In a spring latch, a small flanged bush guides the tail of the locking pin. This part keys that bush in its housing and props it from below.
- Datum: the deck under the latch, z up. The bush's axis is at z = 15.5.
- The bush has a neck 6.8 mm in diameter and 1.6 mm wide between its flanges.
- The housing's slot is open below, 11.6 mm wide at the axis, 18.2 mm high, with its top corners cut off by 1.6 mm.
- It goes in from below by thumb, after the bush, and must not drop out while the latch is carried to the plate.
- Afterwards it stands on the deck: 155 N downward from the bush, 8 N along the pin.
- Under the middle of the plate the deck has a pocket for a gate's vestige, 4 mm in diameter and 0.7 mm deep.
- Outdoors, 0 to 60 °C; 12,000 pieces a year.

Entering from below and gripping a round neck means a fork that snaps. It is a flat moulding, 1.4 mm thick, which leaves 0.2 mm of play in the neck's groove.

The round seat is 6.9 mm across, and its mouth closes to 6.2 mm, so each arm must spread 0.3 mm. A 3 mm slit runs from the seat down to a 3 mm foot and makes the arms about 14 mm long. The strain is then roughly 1.5 x 4.2 x 0.3 / 14² = 1.0 %, acceptable for a single snap. The flanks lean in by 0.3 mm toward the top, so the arms have room to spread inside the slot.

The legs are narrowest just under the seat, about 4 x 1.4 mm each, and 155 N squeezes the pair at 14 MPa. But the round neck bears on the edges of the slit and wedges the legs apart, and this sets the slit's width. Over a 5 mm slit it wedges them with 84 N each. Near the foot that bends a leg, where the slot doesn't back it, to about 230 MPa, and moist PA6-GF30 bears some 110 MPa. Over the 3 mm slit the wedging force is 38 N and the greatest stress in the legs about 50 MPa. The wider legs are also why the barbs are only 0.3 mm: 0.5 mm would strain them by 1.5 %.

The gate is on the foot's underside, over the deck's pocket and away from the snap.

The part in FreeCAD (millimetres):

```python
"""Guide plate. Snaps over the guide bush's neck and keys it in the housing; it lies flat here, with y up."""

import math
import FreeCAD as App
import Part
from FreeCAD import Vector

PLAY = 0.2  # in all, along the neck's groove; the seat's diameter has half of it
LEAD_IN = 0.4
AXIS_Z = 15.5
BUSH_NECK_D = 6.8
BUSH_NECK = 1.6
GUIDE_THICK = BUSH_NECK - PLAY
GUIDE_WIDTH = 11.4
GUIDE_TOP = 18
GUIDE_CHAMFER = 1.6
GUIDE_FOOT, GUIDE_SLIT, GUIDE_BARB, GUIDE_TIP = 3, 3, 0.3, 0.85  # in a wider slit the loaded neck wedges the legs apart


def edges_at(shape, y, z):
    return [e for e in shape.Edges
            if abs(e.CenterOfMass.y - y) < 0.01 and abs(e.CenterOfMass.z - z) < 0.01]


seat, throat = (BUSH_NECK_D + PLAY / 2) / 2, BUSH_NECK_D / 2 - GUIDE_BARB
barb = AXIS_Z + math.sqrt(seat ** 2 - throat ** 2)
half = [(GUIDE_WIDTH / 2, 0), (GUIDE_WIDTH / 2, GUIDE_FOOT), (GUIDE_WIDTH / 2 - GUIDE_BARB, GUIDE_TOP - GUIDE_CHAMFER),
        (seat + GUIDE_TIP, GUIDE_TOP), (seat, GUIDE_TOP), (throat, barb)]
outline = [Vector(-x, y, 0) for x, y in reversed(half)] + [Vector(x, y, 0) for x, y in half]

# the seat opens into the slit, which ends in a half round at the foot
slit = GUIDE_SLIT / 2
slit_top = AXIS_Z - math.sqrt(seat ** 2 - slit ** 2)
slit_end = GUIDE_FOOT + slit
inside = [
    Part.Arc(Vector(throat, barb, 0), Vector(seat, AXIS_Z, 0), Vector(slit, slit_top, 0)),
    Part.LineSegment(Vector(slit, slit_top, 0), Vector(slit, slit_end, 0)),
    Part.Arc(Vector(slit, slit_end, 0), Vector(0, GUIDE_FOOT, 0), Vector(-slit, slit_end, 0)),
    Part.LineSegment(Vector(-slit, slit_end, 0), Vector(-slit, slit_top, 0)),
    Part.Arc(Vector(-slit, slit_top, 0), Vector(-seat, AXIS_Z, 0), Vector(-throat, barb, 0)),
]
profile = Part.Wire(Part.makePolygon(outline).Edges + [c.toShape() for c in inside])
plate = Part.Face(profile).extrude(Vector(0, 0, GUIDE_THICK))
plate = plate.makeChamfer(LEAD_IN, edges_at(plate, GUIDE_TOP, GUIDE_THICK))

result = plate
Part.show(result)
```
